- Connects the earth contact of a valve coil's cable plug to the coil's steel yoke.
- Datum: the coil's axis for height, the plug's centre screw for length; outward is positive.
- Plug contact to ISO 4400 form A: 6.3 × 0.8 mm, centred at +9 mm, its flat facing the screw. The plug seats on a face 36 mm above the axis.
- The two power blades rise 12 mm above that face. Earth must make first and break last.
- The yoke's rear disc is 38.3 mm in diameter. Its outer face, at +34.2 mm, is free for a joint, with 2.8 mm of moulding over it.
- Between them lie a winding of 35.6 mm diameter and the yoke's shell, 38.2 mm inside and 42.2 mm outside, open by 28° along the top.
- The part is moulded in below the seat and must resist the plug's pull.
- Current: up to 2 A in a fault.
- 40,000 a year.

A single strip, bent twice, makes the whole path from plug to yoke, with one soldered joint. It is stamped in a progressive die from 0.8 mm C260 brass, the thickness the contact needs, and tinned for contact and solder.

The tip stands 13 mm above the seat, 1 mm higher than the power blades, so earth connects first. Its corners are cut by 1 mm to lead into the socket.

Below, the strip turns and runs outward 20.5 mm above the axis. There it passes through the shell's open seam with about 1.8 mm on each side, and 2.3 mm above the winding. It then turns down over the disc's outer face. The foot laps the disc by about 6.6 mm, giving some 41 mm² for solder, and leaves 2 mm of moulding outside it.

A 2.5 mm hole, 5 mm below the seat, fills with compound and locks the blade against the plug's pull. The section left there is 3.8 × 0.8 mm, so 2 A gives 0.66 A/mm².

CAD program (FreeCAD, mm):

```python
"""Earth blade. x = 0 is the middle of the blade, z = 0 the coil's axis."""

import FreeCAD as App
import Part
from FreeCAD import Vector

COIL_L = 53
PEDESTAL_Z = 36
PLUG_X = 16
SKIN = 2.8
BLADE_W, BLADE_T, BLADE_R, BLADE_OUT = 6.3, 0.8, 9, 12  # ISO 4400 form A
BLADE_TOP, BLADE_TIP = PEDESTAL_Z + BLADE_OUT, 1
ANCHOR_D, ANCHOR_Z = 2.5, 31  # the casing keys into this hole of each blade
EARTH_TOP = BLADE_TOP + 1  # the earth makes first and breaks last
EARTH_Z, EARTH_FOOT = 20.5, 12.5  # the earth blade's tail runs over the winding to the yoke
EARTH_REACH = COIL_L - SKIN + BLADE_T / 2 - PLUG_X - BLADE_R


def edges_at(shape, points):
    """The edges whose middles lie at the points."""
    return [e for e in shape.Edges if any(e.CenterOfMass.distanceToPoint(p) < 0.01 for p in points)]


half = BLADE_T / 2
outer = [Vector(-half, 0, EARTH_Z - half), Vector(EARTH_REACH + half, 0, EARTH_Z + half)]
inner = [Vector(half, 0, EARTH_Z + half), Vector(EARTH_REACH - half, 0, EARTH_Z - half)]

# the side view, with sharp bends
outline = [
    Vector(-half, 0, EARTH_TOP),
    outer[0],
    inner[1],
    Vector(EARTH_REACH - half, 0, EARTH_FOOT),
    Vector(EARTH_REACH + half, 0, EARTH_FOOT),
    outer[1],
    inner[0],
    Vector(half, 0, EARTH_TOP),
]
profile = Part.Face(Part.makePolygon(outline + outline[:1]))
profile.translate(Vector(0, -BLADE_W / 2, 0))
blade = profile.extrude(Vector(0, BLADE_W, 0))

# bends of radius 1.5 * BLADE_T along the middle of the strip
blade = blade.makeFillet(1.5 * BLADE_T + half, edges_at(blade, outer))
blade = blade.makeFillet(1.5 * BLADE_T - half, edges_at(blade, inner))

tip = [Vector(0, y, EARTH_TOP) for y in (-BLADE_W / 2, BLADE_W / 2)]
blade = blade.makeChamfer(BLADE_TIP, edges_at(blade, tip))

anchor = Part.makeCylinder(ANCHOR_D / 2, 2 * BLADE_T, Vector(-BLADE_T, 0, ANCHOR_Z), Vector(1, 0, 0))
blade = blade.cut(anchor)

result = blade
Part.show(result)
```
